This plate closes a servo motor's rear and carries its bearing. Datum: shaft axis, body's rear face; y up, z rearward.

- Body: 73 JS6 bore, lined from 6.9 mm in; M5 threads at (±24, ±35); 2 mm dowel at (17.5, -36), 2.5 mm proud. An O-ring, 70 x 1.5, seals the bore; copper rings, 9 mm outside, seal the two upper M5 heads, which lie inside the cover.
- Bearing 6201, rear face at z = 0, 152 N radial. Washer and shim need 2.1 mm behind.
- Connector block in front, open behind, top at y = 76: M3 threads at (±34, 40.5), (0, 59), (±23, 71); 3 mm pips at (0, 47), (0, 70.5); cables cross at (±19, 52.5). Its 1 mm gasket closes to 0.8 on the block's own stops.
- Cover behind: 80 mm wide, 3 mm walls, top at y = 66, bottom at y = -27 with a belly, 35 mm wide at its foot, down to y = -39, M3 screws at (±36, 61.5), (±36, -23); its 1 mm gasket closes to 0.8.
- Encoder ring, 20 mm bore; M3 clamp screws at (±24.2, 0).
- Two grommets (8 mm hole, 1.5 mm panel) at radius 26, 60° and 120°.
- M4 earth screw.

Wet outside. 4,000 a year.

So many bosses, stops and openings on one plate call for a die casting, in A380. Fits, front face and holes are machined. The spigot, 72.98 mm and 6 mm long, and the 32 mm bearing seat are turned in one chucking, so the bearing runs true to the body. The seat's boss is 39 mm outside, a 3.5 mm wall, ample for 152 N.

The plate is 5 mm thick, thinned to 3.5 mm inside the spigot. There the grommet seats are sunk 2 mm to leave their 1.5 mm panel. A rib on each side of the bearing's boss gives the clamp screws 6.5 mm of thread.

A 2.5 mm tab rises to y = 75 to close the back of the connector block. Stops 0.8 mm high around the cover screws set the gasket's squeeze. The cable windows have edges rounded to 1 mm on the cover side, where the wires bend. The earth screw's boss is 8 mm high.

The model, in CadQuery:

```python
"""Rear shield."""

import math
import cadquery as cq

STOCK = 0.4  # on cast faces that are machined
DRAFT_OUT, DRAFT_IN = 1.5, 3  # die castings, degrees
CAST_R = 0.8
LEAD_IN = 0.5  # chamfer of bores and spigots
CLEAR = {2.5: 2.7, 3: 3.4, 5: 5.5, 6: 6.6}  # clearance holes, ISO 273
PITCH = {2.5: 0.45, 3: 0.5, 4: 0.7, 5: 0.8, 8: 1.25}  # ISO coarse threads
DRILL_POINT = 140  # degrees
FRAME = 80
TIE_X, TIE_Y, TIE_M = 24, 35, 5  # screws into the body
REAR_BEARING = (12, 18.4, 32, 10)  # 6201
WAVE_HIGH = 1.6
SHIM_T = 0.5
REAR_SEAT_DEPTH = WAVE_HIGH + SHIM_T
SPIGOT_L, SPIGOT_PLAY = 6, 0.02  # the spigot centres the rear bearing in the body
GROOVE_DEEP = 1.2
GROOVE_W = 2
GROOVE_FROM = 2
DOWEL_X = 17.5
DOWEL_Y = -36
DOWEL_HOLE, DOWEL_HOLE_DEPTH = 2.3, 3
CROWN_HALF, LEDGE = 29, 27  # the lower corners are cut back to let a key reach the screws that hold the motor by its front
REAR_REGISTER = 73
SHIELD_T = 5
SHIELD_WEB_T = 3.5
REAR_BOSS_D, REAR_BOSS_H, SHIELD_ROOM_D, SHIELD_HOLE = 39, 11, 66.5, 14
RING_PILOT_D, RING_PILOT_H = 19.6, 1.5
TAB_HALF, TAB_TOP, TAB_CORNER, TAB_T = 36, 75, 5.5, 2.5  # closes the back of the connector block
WINDOW_W, WINDOW_H, WINDOW_X, WINDOW_Y, WINDOW_R, WINDOW_EDGE_R = 22, 14, 19, 52.5, 4, 1
GROMMET_R, POWER_GROMMET_ANGLE, PTC_GROMMET_ANGLE = 26, 60, 120
GROMMET_HOLE = 8
GROMMET_PANEL = 1.5
GROMMET_SEAT_D = 13
GROMMET_SINK = SHIELD_WEB_T - GROMMET_PANEL
EARTH_Y = 38
EARTH_M = 4
EARTH_BOSS_D = 9
EARTH_BOSS_H = 8
EARTH_THREAD_L = 7.5
EARTH_DRILL_L = 9
GUIDE_L, GUIDE_T, GUIDE_H, GUIDE_PLAY = 14, 2, 2.5, 0.3  # tabs that centre the cover
COVER_TOP = 66
COVER_CORNER = 3.5
BELLY_BOTTOM = -39
COVER_WALL = 3
COVER_SCREW_X = 36
COVER_SCREW_YS = (61.5, -23)
COVER_M = 3
STOP_H = 0.8
STOP_D = 5
TAB_SCREW_X = 23
TAB_SCREW_Y = 71
TAB_SCREWS = ((-TAB_SCREW_X, TAB_SCREW_Y), (TAB_SCREW_X, TAB_SCREW_Y))
BLOCK_SCREWS = ((-34, 40.5), (34, 40.5), (0, 59), *TAB_SCREWS)
BLOCK_M = 3
PIP_YS = (47, 70.5)
PIP_HOLE = 3.2
CLEAT_R = 24.2
CLEAT_M = 3
CLEAT_BOSS_D = 7
CLEAT_BOSS_H = 3


def lean(depth, angle=DRAFT_IN):
    """How far a drafted wall moves over a depth."""
    return depth * math.tan(math.radians(angle))


def polar(radius, angle):
    return radius * math.cos(math.radians(angle)), radius * math.sin(math.radians(angle))


def four(x, y):
    return [(x, y), (-x, y), (-x, -y), (x, -y)]


def both_sides(half):
    """Corners (x, y, radius) of the right half, from the bottom up, and their mirror images."""
    return [*half, *[(-x, y, r) for x, y, r in reversed(half)]]


def outline(corners):
    """A sketch through corners (x, y) or (x, y, radius)."""
    sketch = cq.Sketch().face(cq.Wire.makePolygon([cq.Vector(c[0], c[1], 0) for c in corners], close=True))
    for x, y, radius in [c for c in corners if len(c) > 2 and c[2]]:
        sketch = sketch.reset().vertices(cq.selectors.NearestToPointSelector((x, y, 0))).fillet(radius)
    return sketch.reset()


def turned(profile):
    """Revolves corners (radius, z) about the axis."""
    return cq.Workplane("XZ").placeSketch(outline(profile)).revolve(360, (0, 0, 0), (0, 1, 0))


def level(z):
    """A horizontal workplane at that height."""
    return cq.Workplane("XY", origin=(0, 0, z))


def blind_hole(d, depth, thread=None, thread_depth=0):
    """The room of a drilled, and perhaps tapped, hole from z = 0 down."""
    mouth = [(thread / 2, 0), (thread / 2, -thread_depth), (d / 2, -thread_depth)] if thread else [(d / 2, 0)]
    return turned([(0, 0), *mouth, (d / 2, -depth), (0, -depth - lean(d / 2, 90 - DRILL_POINT / 2))])


def spigot_profile(register, face, way):
    """The outside of a spigot with its O-ring groove, from the face that it stands on to its end."""
    r = (register - SPIGOT_PLAY) / 2
    root = register / 2 - GROOVE_DEEP
    steps = [(r, 0), (r, GROOVE_FROM), (root, GROOVE_FROM), (root, GROOVE_FROM + GROOVE_W), (r, GROOVE_FROM + GROOVE_W), (r, SPIGOT_L - LEAD_IN), (r - LEAD_IN, SPIGOT_L)]
    return [(radius, face + way * z) for radius, z in steps]


TIES = four(TIE_X, TIE_Y)
COVER_SCREWS = [(side * COVER_SCREW_X, y) for y in COVER_SCREW_YS for side in (1, -1)]
WINDOWS = [(WINDOW_X, WINDOW_Y), (-WINDOW_X, WINDOW_Y)]
GROMMETS = [polar(GROMMET_R, POWER_GROMMET_ANGLE), polar(GROMMET_R, PTC_GROMMET_ANGLE)]
CLEATS = [(CLEAT_R, 0), (-CLEAT_R, 0)]
PIPS = [(0, y) for y in PIP_YS]


def shield_casting():
    half, web, spigot_end, boss_end = FRAME / 2, SHIELD_T - SHIELD_WEB_T, -SPIGOT_L - STOCK, -REAR_BOSS_H - STOCK
    rim = both_sides([(CROWN_HALF, -half, 1.5), (CROWN_HALF, -LEDGE, 2.5), (half, -LEDGE, 1.5), (half, COVER_TOP - COVER_CORNER, 1.5), (half - COVER_CORNER, COVER_TOP, 1.5)])
    tab = both_sides([(TAB_HALF, COVER_TOP - 6, 0), (TAB_HALF, TAB_TOP - TAB_CORNER, 1.5), (TAB_HALF - TAB_CORNER, TAB_TOP, 1.5)])
    casting = level(-STOCK).placeSketch(outline(rim)).extrude(SHIELD_T + STOCK, taper=DRAFT_OUT)
    casting = casting.union(level(-STOCK).placeSketch(outline(tab)).extrude(TAB_T + STOCK, taper=DRAFT_OUT))
    # spigot, bearing boss and the ribs that carry the encoder ring's clamp screws (CLEATS)
    spigot, room, boss = REAR_REGISTER / 2 + STOCK, SHIELD_ROOM_D / 2, REAR_BOSS_D / 2
    casting = (
        casting
        .union(turned([(0, 0), (spigot + 2, 0), (spigot + 2, -STOCK), (spigot + lean(SPIGOT_L, DRAFT_OUT), -STOCK, CAST_R), (spigot, spigot_end), (0, spigot_end)]))
        .cut(turned([(0, web), (room - lean(web - spigot_end), web, CAST_R), (room, spigot_end), (0, spigot_end)]))
        .union(turned([(0, web), (boss + lean(web - boss_end, DRAFT_OUT), web), (boss, boss_end), (0, boss_end)]))
        .union(level(web).slot2D(2 * CLEAT_R + CLEAT_BOSS_D, CLEAT_BOSS_D).extrude(-CLEAT_BOSS_H, taper=DRAFT_IN))
    )
    # stops and guides of the cover, pilot of the encoder ring, earth boss
    inset = COVER_WALL + GUIDE_PLAY + GUIDE_T / 2
    upright = [(side * (half - inset), y) for side in (1, -1) for y in (-GUIDE_L / 2, GUIDE_L * 1.5)]
    level_guides = [(0, BELLY_BOTTOM + inset), (WINDOW_X, COVER_TOP - inset), (-WINDOW_X, COVER_TOP - inset)]
    earth_boss = cq.Solid.makeCone(EARTH_BOSS_D / 2 + lean(EARTH_BOSS_H, 2), EARTH_BOSS_D / 2, EARTH_BOSS_H + STOCK, cq.Vector(0, EARTH_Y, SHIELD_T))
    casting = (
        casting
        .union(level(SHIELD_T).pushPoints(COVER_SCREWS).circle(STOP_D / 2).extrude(STOP_H, taper=DRAFT_IN))
        .union(level(SHIELD_T).circle(RING_PILOT_D / 2).extrude(RING_PILOT_H, taper=6))
        .union(cq.Workplane(obj=earth_boss))
        .union(level(SHIELD_T).pushPoints(upright).slot2D(GUIDE_L, GUIDE_T, 90).extrude(GUIDE_H, taper=2 * DRAFT_IN))
        .union(level(SHIELD_T).pushPoints(level_guides).slot2D(GUIDE_L, GUIDE_T).extrude(GUIDE_H, taper=2 * DRAFT_IN))
    )
    # cored bearing seat and cable windows
    seat, hole = REAR_BEARING[2] / 2 - STOCK, SHIELD_HOLE / 2 - STOCK
    casting = casting.cut(turned([(0, boss_end), (seat, boss_end), (seat - lean(REAR_SEAT_DEPTH + REAR_BOSS_H, 2), REAR_SEAT_DEPTH - STOCK, CAST_R), (hole, REAR_SEAT_DEPTH - STOCK), (hole - lean(SHIELD_T), SHIELD_T + RING_PILOT_H), (0, SHIELD_T + RING_PILOT_H)]))
    corners = [(x, y, WINDOW_R) for x, y in four(WINDOW_W / 2, WINDOW_H / 2)]
    window = level(SHIELD_T).placeSketch(outline(corners)).extrude(-SHIELD_T - STOCK, taper=DRAFT_IN)
    for x, y in WINDOWS:
        casting = casting.cut(window.translate((x, y, 0)))
    for x, y in WINDOWS:  # the wires bend round these edges
        dx, dy = WINDOW_W / 2 + 0.5, WINDOW_H / 2 + 0.5
        mouth = cq.selectors.BoxSelector((x - dx, y - dy, SHIELD_T - 0.1), (x + dx, y + dy, SHIELD_T + 0.1), boundingbox=True)
        casting = casting.edges(mouth).fillet(WINDOW_EDGE_R)
    return casting


SHIELD_BORE = [(REAR_BEARING[2] / 2 + LEAD_IN, -REAR_BOSS_H), (REAR_BEARING[2] / 2, 2 * LEAD_IN - REAR_BOSS_H), (REAR_BEARING[2] / 2, REAR_SEAT_DEPTH), (SHIELD_HOLE / 2, REAR_SEAT_DEPTH), (SHIELD_HOLE / 2, SHIELD_T + RING_PILOT_H + 0.5)]

past, inside, reach = -REAR_BOSS_H - 1, SHIELD_ROOM_D / 2 - 1, 2 * TAB_TOP
earth_top = SHIELD_T + EARTH_BOSS_H
shield = shield_casting().cut(turned([(reach, 0), *spigot_profile(REAR_REGISTER, 0, -1), (inside, -SPIGOT_L), (inside, -REAR_BOSS_H), *SHIELD_BORE, (0, SHIELD_BORE[-1][1]), (0, past), (reach, past)]))
for places, d in ((TIES, CLEAR[TIE_M]), (BLOCK_SCREWS, CLEAR[BLOCK_M]), (PIPS, PIP_HOLE), (COVER_SCREWS, COVER_M), (CLEATS, CLEAT_M)):
    shield = shield.copyWorkplane(level(earth_top)).pushPoints(places).hole(d)
shield = shield.copyWorkplane(level(SHIELD_T)).pushPoints(GROMMETS).cboreHole(GROMMET_HOLE, GROMMET_SEAT_D, GROMMET_SINK)
shield = (
    shield
    .cut(level(earth_top).center(0, EARTH_Y).circle(EARTH_BOSS_D).extrude(1))
    .cut(blind_hole(EARTH_M - PITCH[EARTH_M], EARTH_DRILL_L, EARTH_M, EARTH_THREAD_L).translate((0, EARTH_Y, earth_top)))
    .cut(blind_hole(DOWEL_HOLE, DOWEL_HOLE_DEPTH).rotate((0, 0, 0), (1, 0, 0), 180).translate((DOWEL_X, DOWEL_Y, 0)))
)

result = shield
```
